Please design the large gear on the feed screw of a spark-erosion machine. A stepper turns it through a pinion, and a loose second gear beside it takes up the backlash. Datum: the shoulder on the screw.
- Pinion: module 1, 20 teeth, 60 mm from the screw. Ratio 1:5; motor torque up to 1.9 N m.
- Screw journal: 17 mm across, 19.5 long, with a 5 x 16 key. A dial is drawn against the gear, 20 mm from the shoulder, and must clamp it.
- Loose gear: same teeth, 7 mm wide, bore 32. It starts 8 mm from the shoulder, and a 32 mm circlip keeps it on.
- Two springs, 6 mm across and 20 long as fitted, lie half in each gear, 33 mm from the axis. They turn the gears against each other.
- For assembly a 4 mm pin must hold both sets of teeth in line.
- Runs in grease at up to 120 rpm. 120 a year.

A ratio of 1:5 to a 20-tooth pinion asks for 100 teeth, 100 mm on the pitch circle, which also gives the 60 mm centres. The blank is turned from C45, the teeth are hobbed and the keyway broached.

The toothed disc is 8 mm wide and takes 1.9 x 5 / 0.05 = 190 N from the motor. The key sees 9.5 N m / 8.5 mm = 1,120 N on 11 x 2 mm of flank, 51 N/mm².

The hub makes the gear 20 mm long in all. That is 0.5 mm more than the journal, so the dial bears on the gear and not on the screw. Turned to 31.96 mm, it lets the loose gear rotate, and a 1.6 mm groove takes the circlip.

Two pockets, 3.1 mm deep, hold half of each spring. They are 23 mm long for a 20 mm spring, so one end of it stays free of this gear and pushes only the other. A 4 mm hole takes the pin.

The model, in CadQuery:

```python
"""Feed gear. The screw's shoulder, the datum, lies at z = 13, and the dial bears at z = 33."""

import math
import cadquery as cq

BOTH = (-1, 1)
KEY = (5, 2.3)  # DIN 6885: width, depth in hub

FEED_MODULE = 1
FEED_TEETH = 100
GEAR_Z, SPLIT_Z, GEAR_HUB = (13, 21), (21, 28), (32, 33)
GEAR_BORE = 17
GEAR_SPRING, GEAR_SPRING_AT = (6, 20), 33  # diameter and fitted length; distance from the axis
SPRING_SLACK, GEAR_PIN_HOLE = 3, ((GEAR_SPRING_AT, 0), 4)  # a pocket's free end; a pin through both gears holds their teeth in line while they are slid into mesh
SPRING_POCKET = 3.1


def spur(module, teeth, zs):
    """A spur gear's toothed disc: 20 degrees, backlash 0.05 module, with a tooth on +x."""
    pitch_r = module * teeth / 2
    base_r, root_r, tip_r = pitch_r * math.cos(math.radians(20)), pitch_r - 1.25 * module, pitch_r + module

    def involute(r):
        angle = math.acos(base_r / r)
        return math.tan(angle) - angle

    def flank(k, side, r):
        angle = 2 * math.pi * k / teeth + side * ((math.pi / 2 - 0.05) / teeth + involute(pitch_r) - involute(r))
        return r * math.cos(angle), r * math.sin(angle)

    outline = cq.Workplane("XY", origin=(0, 0, zs[0])).moveTo(*flank(0, -1, root_r))
    for k in range(teeth):
        if k:
            outline = outline.lineTo(*flank(k, -1, root_r))
        outline = (
            outline.threePointArc(flank(k, -1, pitch_r), flank(k, -1, tip_r))
            .lineTo(*flank(k, 1, tip_r))
            .threePointArc(flank(k, 1, pitch_r), flank(k, 1, root_r))
        )
    return outline.close().extrude(zs[1] - zs[0])


# Hub, with a groove above the split gear's seat
hub_d = GEAR_HUB[0] - 0.04
groove_top = SPLIT_Z[1] + 1.6
hub = (
    cq.Workplane("XY", origin=(0, 0, GEAR_Z[1]))
    .circle(hub_d / 2)
    .extrude(SPLIT_Z[1] - GEAR_Z[1])
    .faces(">Z")
    .workplane()
    .circle(30.3 / 2)
    .extrude(groove_top - SPLIT_Z[1])
    .faces(">Z")
    .workplane()
    .circle(hub_d / 2)
    .extrude(GEAR_HUB[1] - groove_top)
)

gear = spur(FEED_MODULE, FEED_TEETH, GEAR_Z).union(hub)

# Bore, keyway toward +y and pin hole
key_top = GEAR_BORE / 2 + KEY[1]
gear = (
    gear.copyWorkplane(cq.Workplane("XY", origin=(0, 0, GEAR_Z[0])))
    .circle(GEAR_BORE / 2)
    .cutThruAll()
    .pushPoints([(0, key_top / 2)])
    .rect(KEY[0], key_top)
    .cutThruAll()
    .pushPoints([GEAR_PIN_HOLE[0]])
    .circle(GEAR_PIN_HOLE[1] / 2)
    .cutThruAll()
)

# The two gears' pockets run on past opposite ends of a spring, so each end bears on one gear only.
pocket_length = GEAR_SPRING[1] + SPRING_SLACK
pockets = [(side * SPRING_SLACK / 2, side * GEAR_SPRING_AT) for side in BOTH]
corners = [
    (x + i * (pocket_length / 2 - 1.5), y + j * GEAR_SPRING[0] / 2)
    for x, y in pockets
    for i in BOTH
    for j in BOTH
]
gear = (
    gear.copyWorkplane(cq.Workplane("XY", origin=(0, 0, GEAR_Z[1])))
    .pushPoints(pockets)
    .rect(pocket_length, GEAR_SPRING[0] + 0.2)
    .cutBlind(-SPRING_POCKET)
    .pushPoints(corners)
    .circle(3.2 / 2)
    .cutBlind(-SPRING_POCKET)
)

result = gear
```
